- Seals the hood over a servo motor's power lead against dust and water jets.
- Datum: middle of the hood's front edge, on the motor's flat top; x runs rearward.
- Hood: rim 25.6 mm square. Metal sleeves, 4.5 mm across, at x 12, y ±9.2 mm hold it 2.0 mm above the motor.
- The hood's front wall, 1.5 mm thick, has a slit 2.8 mm wide. It runs from the rim up to the lead's mouth, whose lowest point is 2.85 mm above the motor.
- Below: a window 6 x 9.6 mm with 2.5 mm corners, centred at x 14.8, through a wall about 3 mm thick. Four wires of 1.7 mm pass it side by side and must not chafe on its edges.
- A pin hole at x 4.2 also needs closing.
- The joint between the motor's housing and its rear shield crosses under the hood at x 22.4. Ahead of it, at x 20, a rib 1.2 mm thick runs across the hood and reaches down as far as the rim.
- Frame near 105 °C.
- 20,000 pieces a year.

Four leaks and one sharp edge lie within a 25.6 mm square, so one moulded piece deals with all of them. Silicone stands the 105 °C and stays soft.

The sheet is 2.5 mm thick and is pressed to 2.0 mm, a squeeze of 20 % that the sleeves set. It covers the pin hole, and its two 4.5 mm holes fit round the sleeves. The hood's rib presses it onto the housing ahead of the joint, so that water from the joint can't creep under it to the window.

At the front a tongue 3.3 mm wide fills the 2.8 mm slit. It stands 3.15 mm high, 0.3 mm above the mouth's lowest point, so it presses on whatever seals the lead there.

Under the sheet a liner goes down into the window. It is 4.5 mm long, so it passes the wall's inner edge, and 0.85 mm thick. The way left is 7.9 mm wide, against 6.8 mm for the four wires.

A flat die-cut gasket could do neither tongue nor liner. This one is pressed in a mould that parts at the sheet's underside.

CAD program (OpenSCAD, mm):

```openscad
// Power hood gasket.

$fn = 96;

HOOD_L = 25.6;
HOOD_W = 25.6;
HOOD_WALL = 1.5;
HOOD_SCREW_X = 12;
HOOD_SCREW_Y = 9.2;
CABLE_H = 7.1;
MOUTH_D = 8.5;
SLIT_W = 2.8;
GASKET_T = 2;
GASKET_SQUEEZE = 0.5;
SLEEVE_D = 4.5;
GROMMET_SQUEEZE = 0.3;
LINER_T = 0.85;
POWER_LINER_L = 4.5;
// way for the wires under the hood
WINDOW_X = 14.8;
WINDOW_L = 6;
WINDOW_W = 9.6;
WINDOW_R = 2.5;
HOOD_SCREWS = [for (side = [-1, 1]) [HOOD_SCREW_X, side * HOOD_SCREW_Y]];

liner = POWER_LINER_L;
thick = GASKET_T + GASKET_SQUEEZE;
eps = 0.01;

module rounded_rectangle(l, w, r) {
    offset(r = r)
        square([l - 2 * r, w - 2 * r], center = true);
}

module window(wall = 0) {
    translate([WINDOW_X, 0])
        rounded_rectangle(WINDOW_L - 2 * wall, WINDOW_W - 2 * wall, WINDOW_R - wall);
}

module gasket() {
    difference() {
        union() {
            linear_extrude(thick)
                difference() {
                    translate([HOOD_L / 2, 0])
                        rounded_rectangle(HOOD_L, HOOD_W, 0.8);
                    for (p = HOOD_SCREWS)
                        translate(p)
                            circle(d = SLEEVE_D);
                }

            translate([0.05, -(SLIT_W + GASKET_SQUEEZE) / 2, 0])
                cube([HOOD_WALL, SLIT_W + GASKET_SQUEEZE, CABLE_H - MOUTH_D / 2 + GROMMET_SQUEEZE]);

            // A liner keeps the cores off the window's edges
            translate([0, 0, -liner])
                linear_extrude(liner + thick / 2)
                    window();
        }

        translate([0, 0, -liner - eps])
            linear_extrude(liner + thick + 2 * eps)
                window(LINER_T);
    }
}

gasket();
```
